- End stop for a robot's wrist bend, one for each direction. A light touch must do no harm; after a crash the part is replaced.
- Screws into an M8 thread, 17 mm deep, in a cast aluminium boss 29 mm across.
- From the boss's face to the face that strikes, 145 mm from the swing axis: 28 mm.
- Clear space round the axis: 34 mm across.
- A bought polyurethane buffer meets the blow first: a 22 mm disc, 3 mm thick, with a push-in stem 6 mm long for an 18 mm bore.
- Crash energy: 330 J. The casting may see 45 kN at most.
- 2,000 a year, and spares.

A solid stop would stop the wrist in a fraction of a millimetre and break the casting. A thin-walled cup folds instead, at a nearly steady force.

I turn it from 6061-T6 bar, which folds at about 230 MPa after a first peak near 310. The buffer fixes the 18 mm bore; with 22 mm outside, the wall has 126 mm². That gives 29 kN while folding and 39 kN at the peak, under the 45 kN allowed. A wall of 2.5 mm in place of 2 would reach 50 kN.

330 J / 29 kN needs 11 mm of folding. The bore is 21 mm deep, and about two thirds of that, 14 mm, can fold. A 4 mm floor and the 3 mm buffer make up the 28 mm.

An M8 stud, 14 mm long, is turned in one piece with the cup, with a relief under the shoulder so that the floor seats flat on the boss. The folding forces are worked out from wall area and need a drop test.

The part in CadQuery (millimetres):

```python
"""A5 crush cup."""

import cadquery as cq

PITCH = {3: 0.5, 4: 0.7, 5: 0.8, 6: 1, 8: 1.25, 10: 1.5, 12: 1.75, 16: 2, 20: 2.5}
A5_CUP = {"d": 22, "bore": 18, "deep": 21, "m": 8, "stud": 14}
CUP_FLOOR = 4


def stud_end(z, way, m, pitch, long):
    """The half section of a threaded end with its relief, from the tip to the shoulder at z."""
    deep, relief = 0.75 * pitch, 2 * pitch
    return [(r, z + way * h) for r, h in ((0, long), (m / 2 - deep, long), (m / 2, long - deep), (m / 2, relief), (m / 2 - deep, relief), (m / 2 - deep, 0))]


cup = A5_CUP

top = CUP_FLOOR + cup["deep"]
result = (
    cq.Workplane("XZ")
    .polyline(
        stud_end(0, -1, cup["m"], PITCH[cup["m"]], cup["stud"])
        + [
            (cup["d"] / 2, 0),
            (cup["d"] / 2, top),
            (cup["bore"] / 2, top),
            (cup["bore"] / 2, CUP_FLOOR),
            (0, CUP_FLOOR),
        ]
    )
    .close()
    .revolve(360, (0, 0, 0), (0, 1, 0))
)
```
